- Front upright of a plate-lifting tower, carrying its drive; 150 a year.
- Datum: front face, centre line, floor.
- Rail 15 × 820, foot 10 behind the front, middle at z 598, 21 M3 screws 40 apart.
- On a plane 12.7 behind the front: bearing blocks, M4 at x ±22, z 169 and 1,027; motor bracket, M4 at x ±18, z 131 and 149; sensors, M3 19 apart at x −29.6, z 208 and 988.
- Side walls at x ±47.6, M3 at z 64, 366, 670, 780, 974.
- Base at z 3, M3 at x ±40; top plate at z 1,042, M4 at x ±30.
- Front: M5 at x 15, 6 mm dowel at x −15, z 822; M4 at x ±13.5, z 1,033; two spare M4 at x ±27.5, z 889.
- Sockets at z 23 for 3 mm panels: 12 round with flats, x −17; 14 × 23, x 17.
- 29 N m on the rail.

One long true seat and threads on every side call for solid bar. I saw 95.25 × 12.7 mm flat bar in 6061-T6, so width and thickness come from stock, then rout, drill, tap and anodise it.

The rail lies in a seat 2.7 mm deep and is pushed against the left shoulder; the seat is 17 mm wide, so 2 mm stays free on the right. It runs 7 mm past each end of the rail, which keeps the 5.5 mm corner radii clear of it.

The rail's threads are 6 mm deep and drilled to 7.5 mm. That leaves 2.5 mm of metal, and the front stays unbroken. The edges take M3 threads in mid-thickness.

Strength is ample: counted as only 10 mm thick, the section sees 29,000 / 1,588 = 18 MPa. Behind the sockets a 62 × 32 mm pocket thins the bar to the 3 mm they need.

The part in CadQuery (millimetres):

```python
"""Spine. The black front. It carries the rail, against the left shoulder of its seat."""

import math
import cadquery as cq

HEIGHT = 1050
INNER = 95.25                               # between the side walls: 3 3/4 inch flat bar
SHEET = 3.04
THIN_STEEL = 1.21
SPINE_T = 12.7
TOP_T = 8
TOP_Z = HEIGHT - TOP_T
WALL_SCREW_Z = (64, 366, 670, 780, 974)
BASE_SCREW_X = 40
TOP_FRONT_X = 30
SPARE_X, SPARE_Z = 27.5, 889
SOCKET_X, SOCKET_Z, SOCKET_WALL = 17, 23, 3
JACK_D, DATA_W, DATA_H = 12, 14, 23
JACK_FLATS = 10.6
SOCKET_POCKET = (62, 32, 5)                 # width, height, corner
SCREW_Y = 41
STROKE = 754
OVERTRAVEL = 2
CARRIAGE_W = 52
CARRIAGE_H = 60
CARRIAGE_FRONT = 15
BUFFER_H = 15
BLOCK_T = 14
BLOCK_SCREW_X = 22
UPPER_Z = 1020                              # underside of the upper block
CARRIAGE_TOP = UPPER_Z - BUFFER_H - CARRIAGE_H / 2
CARRIAGE_LOW = CARRIAGE_TOP - STROKE
SHOULDER_Z = CARRIAGE_LOW - CARRIAGE_H / 2 - BUFFER_H
LOWER_Z = SHOULDER_Z - BLOCK_T
RAIL_W = 15
RAIL_L = 820
RAIL_PITCH = 40
SLIDER_H = 16
RAIL_Y, RAIL_Z = SCREW_Y - CARRIAGE_FRONT - SLIDER_H, CARRIAGE_TOP - STROKE / 2
SEAT_W, SEAT_L, SEAT_R = 17, RAIL_L + 14, 5.5
MOTOR_Z = SHOULDER_Z - 62
BRACKET_SCREWS = [(x, z) for x in (-18, 18) for z in (17, 35)]
VANE_L = 30
FORK_X = -(CARRIAGE_W + THIN_STEEL) / 2 - SHEET
FORK_PITCH = 19
FORK_Z = (CARRIAGE_LOW + OVERTRAVEL - VANE_L / 2, CARRIAGE_TOP - OVERTRAVEL + VANE_L / 2)
CROSS_Z = 820.5
CROSS_SLOT_Z = 1.5
CROSS_SCREW_X = 15
HEAD_SCREW_X, HEAD_SCREW_Z = 13.5, 1033
UP = (0, 0, 1)
DOWN = (0, 0, -1)
FRONT = (0, -1, 0)
BACK = (0, 1, 0)
SIDES = (-1, 1)
PITCH = {2: 0.4, 3: 0.5, 4: 0.7, 5: 0.8}


class Holes:
    """Like holes: their mouths, their way, diameter (of the thread, if tapped) and depth."""

    def __init__(self, at, along, d, depth, kind="plain"):
        self.at = at
        self.along = along
        self.d = d
        self.depth = depth
        self.kind = kind                    # plain, reamed, tapped (through) or blind (tapped)

    def bores(self, d, depth):
        """A cylinder into the part from each mouth."""
        return cq.Compound.makeCompound(
            [cq.Solid.makeCylinder(d / 2, depth, cq.Vector(*p), cq.Vector(*self.along)) for p in self.at]
        )


def drill(body, *rows):
    for row in rows:
        body = body.cut(row.bores(row.d, row.depth))
        if row.kind == "blind":
            body = body.cut(row.bores(row.d - PITCH[row.d], row.depth + 3 * PITCH[row.d]))
    return body


def edge_holes(y, heights):
    """The threads in both edges of an upright that take the wall screws."""
    return [Holes([(s * INNER / 2, y, z) for z in heights], (-s, 0, 0), 3, 8, "blind") for s in SIDES]


RAIL_HOLES = Holes([(0, RAIL_Y, RAIL_Z + i * RAIL_PITCH) for i in range(-10, 11)], FRONT, 3, 6, "blind")
BLOCK_THREADS = Holes([(s * BLOCK_SCREW_X, SPINE_T, z + BLOCK_T / 2) for z in (LOWER_Z, UPPER_Z) for s in SIDES], FRONT, 4, 8.2, "blind")
BRACKET_THREADS = Holes([(x, SPINE_T, MOTOR_Z + z) for x, z in BRACKET_SCREWS], FRONT, 4, 8.2, "blind")
FORK_THREADS = Holes([(FORK_X, SPINE_T, z + s * FORK_PITCH / 2) for z in FORK_Z for s in SIDES], FRONT, 3, 6, "blind")
HEAD_THREADS = Holes([(s * HEAD_SCREW_X, 0, HEAD_SCREW_Z) for s in SIDES], BACK, 4, SPINE_T, "tapped")
CROSS_THREAD = Holes([(CROSS_SCREW_X, 0, CROSS_Z + CROSS_SLOT_Z)], BACK, 5, SPINE_T, "tapped")
DOWEL_HOLE = Holes([(-CROSS_SCREW_X, 0, CROSS_Z + CROSS_SLOT_Z)], BACK, 5.97, SPINE_T, "reamed")  # tight on a 6 m6 dowel
SPINE_INSIDE = [RAIL_HOLES, FORK_THREADS, BLOCK_THREADS, BRACKET_THREADS]
SPINE_OUTSIDE = [*edge_holes(SPINE_T / 2, WALL_SCREW_Z), HEAD_THREADS, CROSS_THREAD, DOWEL_HOLE,
                 Holes([(s * SPARE_X, 0, SPARE_Z) for s in SIDES], BACK, 4, SPINE_T, "tapped"),
                 Holes([(s * BASE_SCREW_X, SPINE_T / 2, SHEET) for s in SIDES], UP, 3, 8, "blind"),
                 Holes([(s * TOP_FRONT_X, SPINE_T / 2, TOP_Z) for s in SIDES], DOWN, 4, 9.5, "blind")]
SEAT_X, DATA_WINDOW = (SEAT_W - RAIL_W) / 2, (DATA_W + 0.2, DATA_H + 0.2, 2.5)


def rounded(width, height, corner):
    return cq.Sketch().rect(width, height).vertices().fillet(corner)


def jack_hole(workplane):
    """Its two flats keep the power socket from turning."""
    r, flat, corner = JACK_D / 2 + 0.1, JACK_FLATS / 2 + 0.2, 2.7
    # centre of a corner arc, and where that arc meets the round
    y = flat - corner
    x = math.sqrt((r - corner) ** 2 - y ** 2)
    round_x, round_y = x * r / (r - corner), y * r / (r - corner)
    return (
        workplane.moveTo(-x, flat)
        .lineTo(x, flat)
        .tangentArcPoint((round_x, round_y), relative=False)
        .tangentArcPoint((round_x, -round_y), relative=False)
        .tangentArcPoint((x, -flat), relative=False)
        .lineTo(-x, -flat)
        .tangentArcPoint((-round_x, -round_y), relative=False)
        .tangentArcPoint((-round_x, round_y), relative=False)
        .tangentArcPoint((-x, flat), relative=False)
        .close()
    )


seat = (
    cq.Workplane("XZ", origin=(SEAT_X, SPINE_T, RAIL_Z))
    .placeSketch(rounded(SEAT_W, SEAT_L, SEAT_R))
    .extrude(SPINE_T - RAIL_Y)
)
pocket = (
    cq.Workplane("XZ", origin=(0, SPINE_T, SOCKET_Z))
    .placeSketch(rounded(*SOCKET_POCKET))
    .extrude(SPINE_T - SOCKET_WALL)
)
jack = jack_hole(cq.Workplane("XZ", origin=(-SOCKET_X, 0, SOCKET_Z))).extrude(-SOCKET_WALL)
data = (
    cq.Workplane("XZ", origin=(SOCKET_X, 0, SOCKET_Z))
    .placeSketch(rounded(*DATA_WINDOW))
    .extrude(-SOCKET_WALL)
)

spine = (
    cq.Workplane("XY", origin=(0, 0, SHEET))
    .box(INNER, SPINE_T, TOP_Z - SHEET, centered=(True, False, False))
    .cut(seat)
    .cut(pocket)
    .cut(jack)
    .cut(data)
)
spine = drill(spine, *SPINE_INSIDE, *SPINE_OUTSIDE)

result = spine
```
